Resistors on a generator cabinet's roof lose up to 3.3 kW. Design the cover over them: top and two sides. Separate front and back plates close its ends; two 135 mm fans sit in the front one.

Datum: the roof's top face, centred on the cover. The resistor bank is 400 mm wide, 180 mm high and 360 mm deep. The fans reach 40 mm inside and their frames rise to 206 mm. Four M5 screws come up through the roof at x ±211 and y ±192.5 mm.

The fans draw about 0.09 m³/s. The sides should be able to admit all of it below 3 m/s. Parts inside are live, so fingers must stay out. Indoor use; 120 a year.

The bank and fans set the size: 450 mm wide, 225 mm high and 479 mm deep. One sheet of 2 mm DC01 forms top, sides and two 22 mm feet turned inward. Laser and press brake need no special tools for 120 a year.

Each side has 30 upright slots, 6 x 130 mm, at 14.5 mm pitch. Together they open 60 x 780 = 46,800 mm², so 0.09 m³/s enters at 1.9 m/s. A 6 mm slot keeps fingers out, and the 8.5 mm bars between slots keep the sides stiff.

The feet carry clinch nuts over the four roof screws, so the cover can be fixed from below without loose nuts. The cover is lowered over the bank, and this sets the feet's width: 25 mm feet would leave 400 mm between them, just the width of the bank, with no clearance. Feet of 22 mm leave 406 mm: that gives 3 mm on each side and still leaves 8 mm from the nuts' centres to the edge. The end plates are welded in, which squares the open section before it is coated.

The part in CadQuery (millimetres):

```python
"""Top hood.

The origin is on the floor, under the middle of the cabinet door's face; the brief's datum lies at (0, 342.5, 1875).
"""

import cadquery as cq

CLINCH_HOLE = 6.4

CAB_T = 2
CAB_TOP = 1875
TOP_HALF = 225
TOP_Y = (103, 582)
TOP_H = 225
TOP_FOOT = 22  # the feet pass the resistor bank with 3 on each side
TOP_MID = sum(TOP_Y) / 2
TOP_SLOTS, TOP_SLOT_PITCH, TOP_SLOT_W, TOP_SLOT_H = 30, 14.5, 6, 130
TOP_SCREWS = [(x, y) for x in (14 - TOP_HALF, TOP_HALF - 14) for y in (150, 535)]

depth = TOP_Y[1] - TOP_Y[0]
base = cq.Workplane("XY", origin=(0, TOP_MID, CAB_TOP))

inside = (
    base.workplane(offset=CAB_T)
    .box(2 * (TOP_HALF - CAB_T), depth, TOP_H - 2 * CAB_T, centered=(True, True, False))
    .edges("|Y")
    .fillet(CAB_T)
)
opening = base.box(2 * (TOP_HALF - TOP_FOOT), depth, 2 * CAB_T, centered=(True, True, False))
slots = (
    cq.Workplane("YZ", origin=(0, TOP_MID, CAB_TOP + 132))
    .rarray(TOP_SLOT_PITCH, 1, TOP_SLOTS, 1)
    .rect(TOP_SLOT_W, TOP_SLOT_H)
    .extrude(TOP_HALF, both=True)
)
nut_holes = (
    cq.Workplane("XY", origin=(0, 0, CAB_TOP))
    .pushPoints(TOP_SCREWS)
    .circle(CLINCH_HOLE / 2)
    .extrude(CAB_T)
)

hood = (
    base.box(2 * TOP_HALF, depth, TOP_H, centered=(True, True, False))
    .edges("|Y")
    .fillet(2 * CAB_T)
    .cut(inside)
    .cut(opening)
    .cut(slots)
    .cut(nut_holes)
)

result = hood
```
